Design the gusset that props the overhanging top plate of a welded robot pedestal.

Measured outward from the wall's face, the foot plate runs on for 150 mm and the top plate for 72 mm. The gap between the plates is 228 mm. The gusset stands square to the wall, its middle plane 222 mm from the pedestal's centre line. All three neighbours are welded to each other with fillets, which run through the corners where the gusset goes.

The nearest robot bolt pulls on the top plate 32 mm out from the wall and 42 mm to the side of the gusset. In a crash into an end stop it pulls with 26 kN. There are eight gussets per pedestal, so 2,400 a year. Indoor use, painted as a weldment.

A flat plate welded on three edges does this, so I cut it by laser from 10 mm S235.

At the top it reaches 50 mm out, which is 18 past the bolt's line, so the top plate is propped beyond the point where it is pulled. At the foot it spreads to 110 mm and leaves 40 mm of foot plate free for a weld round its end. The outer edge rises 15 mm upright before it slopes, which gives the weld a square end to turn round.

Both inner corners are cut off by 12 mm to clear the fillets between wall and plates. That leaves 204 mm on the wall. The bolt's 26 kN at 32 mm bends this section with 832,000 / (10 × 204² / 6) = 12 MPa.

The model, in FreeCAD:

```python
"""Riser gusset."""

import FreeCAD as App
import Part
from FreeCAD import Vector

RISER_H = 300
RISER_TOP = (302, 25)
RISER_FOOT = (380, 20)
RISER_WALL = 10
RISER_PAD_T = 27
RISER_CLEAR = RISER_H - RISER_PAD_T - RISER_TOP[1] - RISER_FOOT[1]

points = [(0, 12), (12, 0), (110, 0), (110, 15), (50, RISER_CLEAR), (12, RISER_CLEAR), (0, RISER_CLEAR - 12)]
outline = Part.makePolygon([Vector(x, y, 0) for x, y in points + points[:1]])
gusset = Part.Face(outline).extrude(Vector(0, 0, RISER_WALL))

result = gusset
Part.show(result)
```
